Design the piece that leads a pool robot's pump jet, 380 l/min of water, from the duct through the lid, with little of it returning into the hull. It is fixed to the lid and swings up with it.

Datum: the pump's axis at the duct's rim; y runs rearward, z up.

- Duct: bore 74, outside 79. A 24 mm hub and five vanes 2.2 thick end at the rim; one vane points rearward.
- Lid opening: corners at (±26.4, −31.5), (±49.7, −3.7) and (±25.1, 34.5), radius 5. The lid's top falls from z 24.5 at y −35 to z 9.5 at y 38. The lid is 2.5 thick there.
- Two lid bosses face down at z 2.5, at (±54, −4), cored for 2.9 mm screws.

It sits in sun and pool water. The duct already guards fingers. 20,000 a year.

The duct's bore is 74 mm but the opening is only 66 mm long, so a flat plate would stop the jet at front and rear. I put a 45 degree funnel there, with a mouth of 78 mm.

The underside lies 0.5 mm above the duct's rim, which lets the lid close freely and leaves the water only a narrow way back. From a 2 mm plate a wall of about 1.9 mm rises inside the opening, with 0.35 mm of gap, and ends 0.5 mm below the lid's sloping top. At the rear the funnel's back passes close under the lid's lower edge. A funnel as thick as the plate, 79.6 mm across outside where it leaves it, would run 0.1 mm into that edge. I made it 78.6 mm there, which leaves just over 0.25 mm of gap and a funnel 1.6 mm thick.

A 22 mm hub and five bars, just under 2 mm wide and 2 mm deep, lie over the duct's hub and vanes. There they stand in an existing wake and cost little flow. Two ears, 2 mm thick, go under the lid's bosses and take the screws from below.

All of it draws straight up and down, so a two-plate mould with an edge gate makes it. ASA stands the sun.

CAD program (build123d, mm):

```python
"""Outlet grille. Its plate lies over the duct's rim and its wall rises to the top of the lid's hump, so that little of the jet returns into the hull.
The brief's datum, the pump's axis at the duct's rim, lies at y = 112, z = 244.5 here."""

import math
from build123d import *

DRAFT, LEAST_DRAFT = 1.0, 0.65
SMALL_CLEAR_D = 3.2
HUMP = [(42, 68.7, 251), (71, 110, 246), (42, 163, 242)], [(28, 77, 269), (54, 108, 263), (27, 150, 254)]  # foot and top
OUTLET_RIM = 3.5
GRILLE_SCREWS, GRILLE_Z, FUNNEL = [(-54, 108), (54, 108)], 247, 11
PUMP_Y, DUCT_D = 112, 75
HUB_D = 24
VANES = 5


def lean(height, draft=DRAFT):
    """How far a drafted face moves in over that height."""
    return abs(height) * math.tan(math.radians(draft))


def across(half):
    """A closed outline from its right half."""
    return [*half, *((-x, *rest) for x, *rest in reversed(half) if x)]


def inset(points, by):
    """An outline moved inward in plan; heights stay."""
    flat = [Vector(p[0], p[1]) for p in points]
    way = math.copysign(1, sum(a.cross(b).Z for a, b in zip(flat, flat[1:] + flat[:1])))
    moved = []
    for k, point in enumerate(points):
        a, b = ((q - p).normalized() for p, q in ((flat[k - 1], flat[k]), (flat[k], flat[(k + 1) % len(flat)])))
        step = Vector(-a.Y - b.Y, a.X + b.X) * (way * by / (1 + a.dot(b)))
        moved.append((point[0] + step.X, point[1] + step.Y, *point[2:]))
    return moved


def outline(points, z, radius=0):
    """A level wire through the points, with rounded corners."""
    corners = [(x, y, z) for x, y in points]
    wire = Wire.make_polygon(corners)
    return Face(wire).fillet_2d(radius, wire.vertices()).outer_wire() if radius > 0 else wire


def rectangle(x0, x1, y0, y1):
    return [(x0, y0), (x1, y0), (x1, y1), (x0, y1)]


def Turned(*profile, mode=Mode.ADD):
    """A profile of (radius, z) revolved about the z axis."""
    section = Face(Wire.make_polygon([(r, 0, z) for r, z in profile]))
    add(Solid.revolve(section, 360, Axis.Z), mode=mode)


def Post(d, root, tip, draft=DRAFT, mode=Mode.ADD):
    """A round boss or core pin: d across at its root, and narrower by the draft at its tip."""
    Turned((0, root), (d / 2, root), (d / 2 - lean(tip - root, draft), tip), (0, tip), mode=mode)


def Bore(d, mouth, floor, lead=0.0, draft=0.0):
    """A hole from its mouth to its floor, with a lead-in."""
    way = math.copysign(lead, floor - mouth)
    chamfer = [(d / 2 + lead, mouth), (d / 2, mouth + way)] if lead else [(d / 2, mouth)]
    Turned((0, mouth), *chamfer, (d / 2 - lean(floor - mouth, draft), floor), (0, floor), mode=Mode.SUBTRACT)


def Pad(points, root, tip, radius=0, draft=DRAFT, mode=Mode.ADD):
    """An outline raised from root to tip with draft: a rib, a wall or, subtracted, a pocket."""
    by = lean(tip - root, draft)
    ends = [outline(points, root, radius), outline(inset(points, by), tip, radius and max(radius - by, 0.3))]
    solid = Solid.make_loft(ends, ruled=True) if draft else Solid.extrude(Face(ends[0]), (0, 0, tip - root))
    add(solid, mode=mode)


def sideways(points, x0=-220, x1=220):
    """An outline in (y, z), drawn across the robot."""
    return Solid.extrude(Face(Wire.make_polygon([(x0, y, z) for y, z in points])), (x1 - x0, 0, 0))


def outlet(by, root, tip, radius):
    """The hump's top in plan, moved in by that much and raised with draft."""
    with BuildPart() as prism:
        Pad(inset(across([point[:2] for point in HUMP[1]]), by), root, tip, radius, LEAST_DRAFT)
    return prism.part


foot, wall = GRILLE_Z - 2, OUTLET_RIM + 0.35
(_, y0, z0), (_, y1, z1) = HUMP[1][0], HUMP[1][-1]
with BuildPart() as grille:
    add(outlet(wall, foot, z0, 4.7))
    add(sideways([(y0, z0 - 0.5), (y1, z1 - 0.5), (y1, z0 + 5), (y0, z0 + 5)]), mode=Mode.SUBTRACT)
    with Locations((0, PUMP_Y)):
        Post(DUCT_D + 7, foot, GRILLE_Z)
        Post(DUCT_D + 3.6, GRILLE_Z, GRILLE_Z + FUNNEL, draft=45)  # thinner than the plate, to clear the lid's lower edge at the rear
    for x, y in GRILLE_SCREWS:
        Pad(rectangle(x * 0.72, x * 1.08, y - 4.3, y + 4.3), foot, GRILLE_Z, radius=1.5)
    with BuildPart(mode=Mode.SUBTRACT):
        with Locations((0, PUMP_Y)):
            Post(DUCT_D + 3, foot, foot + FUNNEL, draft=45)  # leads the jet from the round duct into the shorter outlet
            Post(HUB_D - 2, GRILLE_Z, foot, mode=Mode.SUBTRACT)  # hub and bars lie in the wake of the duct's hub and vanes
            with PolarLocations(0, VANES, 90):
                Pad(rectangle(HUB_D / 2 - 3, DUCT_D / 2 + 3, -1.1, 1.1), foot + FUNNEL, foot, mode=Mode.SUBTRACT)
        add(outlet(wall + 1.9, z0, GRILLE_Z, 3.2))
    with Locations(*GRILLE_SCREWS):
        Bore(SMALL_CLEAR_D, GRILLE_Z, foot)

result = grille.part
```
